- Job: the visible top and side of a disc floor cleaner that bumps into walls and furniture.
- Datum: the floor under the disc's centre; Z up, front at 0°.
- The body is a 230 mm disc and must pass under 75 mm. Its lower edge is at Z 3.
- The base sits inside the rim: 226 mm across at Z 3, leaning in 2°, top edge at Z 8. Leave room for a gate scar on its edge.
- Seven 2.6 x 8 thread-forming screws come up from below on a 200 mm circle, at 0, ±51.5, ±103 and ±153°. Heads seat at Z 28; the base's bosses end at Z 29.6.
- A 3 mm square switch knob passes the rear rim at Z 8.5 and slides 3 mm sideways. A tab on the base, 7 mm wide, fills the rim below it.
- The drive inside reaches Z 39.2.
- A hand presses down with 100 N.
- Product limit 450 g; 200,000 a year; moulds without slides.

The shell is one ABS moulding, because 200,000 a year pays for the tool and ABS stands knocks. It draws straight up: the wall leans 2°, and a 16 mm shoulder leads to a crown at Z 65, 10 mm under the limit. The skin is 1.5 mm, to save mass.

The rim thins to 1.0 mm up to Z 8.5. That leaves 1 mm round the base for the gate scar.

Seven bosses hang from the roof to Z 29.6, where they meet the base's, so a hand's 100 N goes straight down, about 14 N each if shared evenly. Each screw bites over 8 - 1.6 = 6.4 mm. The pilot holes run on to Z 51.5, so no solid slug of plastic stands under the visible face. From Z 42 up, a rib ties each boss to the wall.

Whatever joins the 1.5 mm skin behind a visible face should be no thicker than about 0.6 x 1.5 = 0.9 mm, or it leaves a sink mark. So the ribs are 0.9 mm thick at the roof and end at Z 42, where their draft leaves 0.7 mm; a rib of 1.1 mm at Z 33.6 would grow to 1.5 mm at the roof. The bosses need their wall for the screws: it is 2.1 mm thick at the roof and will still sink. The outside therefore gets a fine spark-eroded texture, VDI 3400 Ref 27, to hide their marks. ABS needs about 1.5° to draw from it, and the wall has 2°.

The knob's notch is 7.4 mm wide and open at the rim, so the core forms it without a slide. Shallow upright grooves, 0.4 mm deep, run round the wall.

CAD program (FreeCAD, mm):

```python
"""Shell."""

from math import atan2, cos, radians, sin, tan

import FreeCAD as App
import Part
from FreeCAD import Vector

PAD_BACKING = 0.6
PAD_HOOKS = 1.0
PAD_SINK = 0.4
CLOTH_T, CLOTH_SQUEEZE = 2, 0.2  # dust cloth held under the base by hook pads: its free thickness below the hooks' tips, and how far it is squeezed
RADIUS = 115
HEIGHT = 65
RIDE = (CLOTH_T - CLOTH_SQUEEZE) + (PAD_BACKING + PAD_HOOKS - PAD_SINK)  # floor to the base's underside
WALL = 1.6
TIE_T, TIE_Z = 0.7, 42  # a boss's rib at its lower edge; draft brings it to 0.9 at the roof, 0.6 of the skin, against sink marks
DRAFT = 0.6
PLAY = 0.2  # running play of moulded pieces
SHELL_WALL = 1.5
SHELL_LEAN = 2  # also lets the outside draw from its spark-eroded texture, VDI 3400 Ref 27
SHOULDER_Z, SHOULDER_R = 51, 16
CROWN_R, CROWN_BLEND = 50, 150
FLUTES, FLUTE_R, FLUTE_DEPTH, FLUTE_Z = 52, 1.0, 0.4, RIDE + 6
LIP, LIP_Z = 1.0, RIDE + 5.5  # the rim is thinner round the base
SCREW_CIRCLE_R = 100
SCREW_ANGLES = (0, 51.5, -51.5, 103, -103, 153, -153)
WELL_Z = 28
BOSS_Z = WELL_Z + WALL
PILOT_D = 2.1
BOSS_D = 5.5
SWITCH_Z = RIDE + 5.5
KNOB = 3
RIM_TAB_W = 7
ORIGIN, UP = Vector(0, 0, 0), Vector(0, 0, 1)


def lean(height, draft=DRAFT):
    return height * tan(radians(draft))


def block(x, y, width, length, z0, z1, draft=DRAFT):
    """A block about x, y that has its sizes at z0 and narrows toward z1."""
    ends = []
    for z, inset in ((z0, 0), (z1, lean(abs(z1 - z0), draft))):
        a, b = width / 2 - inset, length / 2 - inset
        corners = [(-a, -b), (a, -b), (a, b), (-a, b), (-a, -b)]
        ends.append(Part.makePolygon([Vector(x + dx, y + dy, z) for dx, dy in corners]))
    return Part.makeLoft(ends, True, True)


def post(x, y, d, z0, z1, draft=DRAFT):
    """A round post that has its diameter at z0 and narrows toward z1."""
    height = abs(z1 - z0)
    return Part.makeCone(d / 2, d / 2 - lean(height, draft), height, Vector(x, y, z0), Vector(0, 0, z1 - z0))


def turned(points, rounds=()):
    """A profile of (radius, z) revolved about the z axis; rounds are (corner's index, radius)."""
    corners = [Vector(r, 0, z) for r, z in points]
    radii = dict(rounds)
    edges = []
    last = corners[0]
    for i in range(1, len(corners)):
        corner = corners[i]
        if i in radii:
            radius = radii[i]
            back = (corners[i - 1] - corner).normalize()
            onward = (corners[i + 1] - corner).normalize()
            half = back.getAngle(onward) / 2
            start = corner + back * (radius / tan(half))
            end = corner + onward * (radius / tan(half))
            middle = corner + (back + onward).normalize() * (radius / sin(half) - radius)
            edges.append(Part.LineSegment(last, start).toShape())
            edges.append(Part.Arc(start, middle, end).toShape())
            last = end
        else:
            edges.append(Part.LineSegment(last, corner).toShape())
            last = corner
    edges.append(Part.LineSegment(last, corners[0]).toShape())
    return Part.Face(Part.Wire(edges)).revolve(ORIGIN, UP, 360)


def rod(start, end, d):
    way = end - start
    return Part.makeCylinder(d / 2, way.Length, start, way)


def lead_in(x, y, d, z, way):
    """A chamfer at the mouth of a hole that runs up (1) or down (-1) from z."""
    return post(x, y, d + 0.6, z, z + way * 0.4, draft=45)


def pilot(x, y, mouth, end):
    """The cored hole of a thread-forming screw."""
    return [
        post(x, y, PILOT_D + 0.05, mouth, end),
        lead_in(x, y, PILOT_D + 0.2, mouth, 1 if end > mouth else -1),
    ]


def polar(radius, angle):
    return radius * cos(angle), radius * sin(angle)


SCREWS = [polar(SCREW_CIRCLE_R, radians(90 + a)) for a in SCREW_ANGLES]


def dome(inset):
    """The shell's skin, inset by so much: leaning wall, shoulder, slope and flat crown."""
    shoulder = RADIUS - lean(SHOULDER_Z - RIDE, SHELL_LEAN)
    slope = atan2(HEIGHT - SHOULDER_Z, shoulder - CROWN_R)
    corner = (shoulder - inset, SHOULDER_Z - inset * (1 - sin(slope)) / cos(slope))
    points = [(0, RIDE), (RADIUS - inset, RIDE), corner, (CROWN_R - inset * tan(slope / 2), HEIGHT - inset), (0, HEIGHT - inset)]
    return turned(points, rounds=[(2, SHOULDER_R - inset), (3, CROWN_BLEND - inset)])


def rim_notch():
    return block(0, -RADIUS, RIM_TAB_W + 2 * PLAY, 6, RIDE, SWITCH_Z + KNOB / 2 + 0.5, draft=1)


# screw bosses, each tied to the wall by a rib
bosses = [post(x, y, BOSS_D + 2 * lean(HEIGHT - BOSS_Z), HEIGHT, BOSS_Z) for x, y in SCREWS]
tie = block(0, (SCREW_CIRCLE_R + RADIUS) / 2, TIE_T + 2 * lean(HEIGHT - TIE_Z), RADIUS - SCREW_CIRCLE_R, HEIGHT, TIE_Z)
ties = [tie.rotated(ORIGIN, UP, a) for a in SCREW_ANGLES]
fittings = bosses[0].multiFuse(bosses[1:] + ties).common(dome(SHELL_WALL / 2))

shell = dome(0).cut(dome(SHELL_WALL))
lip = RADIUS - LIP - lean(LIP_Z - RIDE, SHELL_LEAN)
shell = shell.cut(turned([(0, RIDE), (RADIUS - LIP, RIDE), (lip, LIP_Z), (lip - 1, LIP_Z + 2), (0, LIP_Z + 2)]))
shell = shell.multiFuse(fittings.Solids).removeSplitter()
for x, y in SCREWS:
    shell = shell.cut(pilot(x, y, BOSS_Z, SHOULDER_Z + 0.5))

# upright flutes round the wall, with the switch in place of the rear one
axis_r = [RADIUS + FLUTE_R - FLUTE_DEPTH - lean(z - RIDE, SHELL_LEAN) for z in (FLUTE_Z, SHOULDER_Z)]
flute = rod(Vector(0, axis_r[0], FLUTE_Z), Vector(0, axis_r[1], SHOULDER_Z), 2 * FLUTE_R)
shell = shell.cut([flute.rotated(ORIGIN, UP, k * 360 / FLUTES) for k in range(FLUTES) if 2 * k != FLUTES])
shell = shell.cut(rim_notch())

result = shell
Part.show(result)
```
